Bottom plate of a benchtop robot; it ties a low base to the column behind it. 400 a year, indoors. Millimetres; x from the column's middle, y back from the base's front.

- Column, 104 x 85, from y = 97: M6 screws from below at x = ±43, y = 106 and 173; 4 mm dowels at ±45, 139.5. It brings 10 N m of tipping moment.
- Two bed supports at x = -95 and 86: M5 screws from above at y = 14.5 and 82.5, dowel at 36.5.
- Feet, M4: (-118, 22), (142, 22), (±34, 228).
- Motor, 42 square at (144, 70), socket to x = 117, ends 1 above the plate and must come out downward.
- Filter, M3: (-28, 243), (24, 243). Earth, M4: (37, 243).
- Covers' inner faces: x = -141.8 and 165.8, y = 1.2 and 95.2; behind the base x = ±50.8, y = 257.8, but 256.6 outside x = ±39, where the side covers' flanges turn in. M3 screws enter the edges: left at y = 48.5, right at 34, rear at x = -67 and 91, behind the base at y = 222.
- Three M6 points for bolting down.

The plate has to join a wide base to a narrow column, so I make it a T: 306.8 wide in front, with a stem 101.6 wide that runs back to y = 255. It is 10 mm 6061 tooling plate, laser-cut and left bare. Ten millimetres gives the M3 edge threads enough metal. Through the front column screws about 75 mm of width is left, and 10 N m there makes 10 000 / 1250 = 8 MPa.

The column screws are countersunk from below, so their heads don't stand proud under the plate. The right rear corner is cut away from x = 114 and y = 46, which lets the motor and its socket drop out. Two windows between the supports save about 0.18 kg.

Dowel holes are blind, 7 deep, and made on the mill because they place the column and supports. The column's two also set it square; a support has one, which only locates it. The other holes are drilled in a jig. The three M6 threads stand in a wide triangle, two in the base and one under the column.

The model, in FreeCAD:

```python
"""Floor plate. T-shaped; it ties the base to the column"""

import FreeCAD as App
import Part
from FreeCAD import Vector

SHEET = 1.2  # all covers
PLATE = 10  # floor plate and the three beds
PITCH = {3: 0.5, 4: 0.7, 5: 0.8, 6: 1.0}
CLEAR = {3: 3.4, 4: 4.5, 5: 5.5, 6: 6.6}
SINK = {3: 6.72, 4: 8.96, 5: 11.2, 6: 13.44}  # ISO 10642 countersinks
DOWEL_SLIP = 4.02
DOWEL_IN = 6
COVER_THREAD = 6
COVER_PLAY = 0.4  # a side, between a bent, coated cover and the plate that it goes over
FOOT_H = 8
FLOOR_TOP = FOOT_H + PLATE
FLOOR_MID = FOOT_H + PLATE / 2
BASE_L = -143
BASE_R = 167
BASE_D = 97
BASE_MID = (BASE_L + BASE_R) / 2
FRAME_L, FRAME_R = BASE_L + SHEET + COVER_PLAY, BASE_R - SHEET - COVER_PLAY  # the ends of floor plate and X bed
BACK_PLAY = 0.6  # the coated back slides down between X bed and column
BACK_FACE = BASE_D - BACK_PLAY
FRAME_REAR = BACK_FACE - SHEET
FRONT_SCREWS = (BASE_MID - 79, BASE_MID + 79)
BACK_SCREWS = FRONT_SCREWS
MOTOR_NOTCH, SKIRT_SCREWS = (114, 46), (BASE_D / 2, 34)  # the X motor comes out downward, behind the right skirt screw
SUPPORT_X = (-95, 86)
SUPPORT_BOLT = 34
SUPPORT_DOWEL = -12
FEET = [(BASE_L + 25, 22), (BASE_R - 25, 22), (-34, 228), (34, 228)]
BENCH_BOLTS = [(-122, 72), (104, 60), (0, 160)]  # M6 threads, to bolt the robot down from under a bench or a line's plate
FLOOR_WINDOWS = [(-78, -6), (4, 70)]
HALF = 52  # half width of column, control box and housing
INNER = HALF - SHEET
COLUMN_REAR = 182
COLUMN_BOLTS = [(x, y) for x in (-43, 43) for y in (BASE_D + 9, COLUMN_REAR - 9)]
COLUMN_DOWELS = [(x, (BASE_D + COLUMN_REAR) / 2) for x in (-45, 45)]
BOX_REAR = 259
STEM_END = BOX_REAR - 4
PANEL_FLOOR_SCREW = (222, FLOOR_MID)
FILTER_AT, FILTER_EARS = (-2, 243), 52
FLOOR_EARTH_AT = (37, 243)
UP = Vector(0, 0, 1)
DOWN = Vector(0, 0, -1)
LEFT = Vector(-1, 0, 0)
RIGHT = Vector(1, 0, 0)
REAR = Vector(0, 1, 0)


def level(points, z):
    return [Vector(x, y, z) for x, y in points]


def square(x0, x1, y0, y1, radius):
    return [(x0, y0, radius), (x1, y0, radius), (x1, y1, radius), (x0, y1, radius)]


def outline(corners, z):
    """A face at height z through square corners (x, y, radius)."""
    points = [Vector(x, y, z) for x, y, radius in corners]
    arcs = []
    for i, corner in enumerate(points):
        radius = corners[i][2]
        back = (points[i - 1] - corner).normalize()
        ahead = (points[(i + 1) % len(points)] - corner).normalize()
        inward = back + ahead
        centre = corner + inward * radius
        middle = centre - inward * (radius / inward.Length)
        arcs.append((corner + back * radius, middle, corner + ahead * radius))
    edges = []
    for i, (start, middle, end) in enumerate(arcs):
        edges.append(Part.Arc(start, middle, end).toShape())
        edges.append(Part.makeLine(end, arcs[(i + 1) % len(arcs)][0]))
    return Part.Face(Part.Wire(edges))


def prism(corners, low, high):
    """Extrudes an outline from low to high along z."""
    return outline(corners, low).extrude(UP * (high - low))


def drilled(shape, points, out, d, depth):
    return shape.cut([Part.makeCylinder(d / 2, depth, p, out * -1) for p in points])


def tapped_blind(shape, points, out, size, depth):
    """A thread at its major diameter, and the tap drill three pitches deeper."""
    shape = drilled(shape, points, out, size, depth)
    return drilled(shape, points, out, size - PITCH[size], depth + 3 * PITCH[size])


def countersunk(shape, points, out, size, through):
    shape = drilled(shape, points, out, CLEAR[size], through)
    return shape.cut([Part.makeCone(SINK[size] / 2, size / 2, (SINK[size] - size) / 2, p, out * -1) for p in points])


SUPPORT_BOLTS = [(x, BASE_D / 2 + y) for x in SUPPORT_X for y in (-SUPPORT_BOLT, SUPPORT_BOLT)]
SUPPORT_DOWELS = [(x, BASE_D / 2 + SUPPORT_DOWEL) for x in SUPPORT_X]
FILTER_SCREWS = [(FILTER_AT[0] + x / 2, FILTER_AT[1]) for x in (-FILTER_EARS, FILTER_EARS)]

left, right, front, rear = FRAME_L, FRAME_R, SHEET + 0.3, FRAME_REAR
plate = prism([(left, front, 5), (right, front, 5), (right, MOTOR_NOTCH[1], 1), (*MOTOR_NOTCH, 2), (MOTOR_NOTCH[0], rear, 1), (INNER, rear, 1), (INNER, STEM_END, 2), (-INNER, STEM_END, 2), (-INNER, rear, 1), (left, rear, 1)], FOOT_H, FLOOR_TOP)
for window in FLOOR_WINDOWS:
    plate = plate.cut(prism(square(*window, 24, 72, 8), FOOT_H, FLOOR_TOP))
plate = countersunk(plate, level(COLUMN_BOLTS, FOOT_H), DOWN, 6, PLATE)
plate = drilled(plate, level(COLUMN_DOWELS + SUPPORT_DOWELS, FLOOR_TOP), UP, DOWEL_SLIP, DOWEL_IN + 1)
plate = drilled(plate, level(SUPPORT_BOLTS, FLOOR_TOP), UP, 5, PLATE)
plate = drilled(plate, level([*FEET, FLOOR_EARTH_AT], FLOOR_TOP), UP, 4, PLATE)
plate = drilled(plate, level(FILTER_SCREWS, FLOOR_TOP), UP, 3, PLATE)
plate = drilled(plate, level(BENCH_BOLTS, FLOOR_TOP), UP, 6, PLATE)
for x, y, out in zip((left, right), SKIRT_SCREWS, (LEFT, RIGHT)):
    plate = tapped_blind(plate, [Vector(x, y, FLOOR_MID)], out, 3, COVER_THREAD)
    plate = tapped_blind(plate, [Vector(out.x * INNER, *PANEL_FLOOR_SCREW)], out, 3, COVER_THREAD)
plate = tapped_blind(plate, [Vector(x, rear, FLOOR_MID) for x in BACK_SCREWS], REAR, 3, COVER_THREAD)

result = plate
Part.show(result)
```
